Wearers swap a gas spring by hand, often in gloves. They need something to hold it by, and a shoulder that tells them it is fully in. That is this part.

The spring's body has an M24 × 1.5 thread. Fully home, it stands 38 mm out of a flat metal plate: the first 26 mm are threaded, the last 12 mm are plain and 21 mm across. The spring's force goes into the plate through this same thread, so the part carries only the hand's torque, about 3 N m. Part and spring stay together for good and screw out as one.

A flat cloth-covered surface runs alongside, 16.5 mm from the spring's axis, and the part must turn past it. Keep within 50 mm of the plate. It sees dust, sweat and knocks against scaffolding. 1,000 a year.

The part is a closed cap that screws over the spring's tail and is fixed with thread locker. The surface at 16.5 mm caps the diameter at 33, so I take 32, the largest round grip that still turns freely.

An M24 × 1.5 thread runs 30 mm deep and takes all 26 mm of the body's thread. The bore goes on to a floor at 38 mm, on which the spring's end seats. The cap's open rim then lands on the plate when the spring is home, so the wearer feels a clear stop.

Fourteen flutes, 0.6 mm deep, run along the last 22 mm for gloved fingers. The wall over the thread is 4 mm, and 3.4 under a flute, which stands knocks. The end is 5.5 mm thick with a shallow round recess.

It is turned, drilled and tapped from 6061-T6 bar; the flutes are plunged on the mill. Anodising protects it from sweat.

The model, in CadQuery:

```python
"""Spring cartridge."""

import cadquery as cq

HOUSING_FRONT = 68
SPRING_D = 24
SPRING_PITCH = 1.5
SPRING_L = 58
SPRING_FRONT = 60
NOSE_L = 12
CARTRIDGE_D, CARTRIDGE_L, CARTRIDGE_RECESS, FLUTES, FLUTE_L, FLUTE_D, FLUTE_DEEP = 32, 44, (24, 0.5), 14, 22, 6, 0.6
CARTRIDGE_SEAT, CARTRIDGE_THREAD = SPRING_FRONT + SPRING_L - HOUSING_FRONT - NOSE_L, 30

FLUTE_R = CARTRIDGE_D / 2 + FLUTE_D / 2 - FLUTE_DEEP

cartridge = (
    cq.Workplane("XY")
    .circle(CARTRIDGE_D / 2)
    .extrude(CARTRIDGE_L)
    .faces("<Z").chamfer(0.5)
    .faces(">Z").chamfer(1.5)
    .faces(">Z").workplane().hole(*CARTRIDGE_RECESS)
    .faces("<Z").workplane().hole(SPRING_D, CARTRIDGE_THREAD)
    .faces("<Z").workplane().hole(SPRING_D - SPRING_PITCH, CARTRIDGE_SEAT)
)

# flutes for the fingers
cartridge = (
    cartridge.faces(">Z").workplane()
    .polarArray(FLUTE_R, 0, 360, FLUTES)
    .circle(FLUTE_D / 2)
    .cutBlind(-FLUTE_L)
)

result = cartridge
```
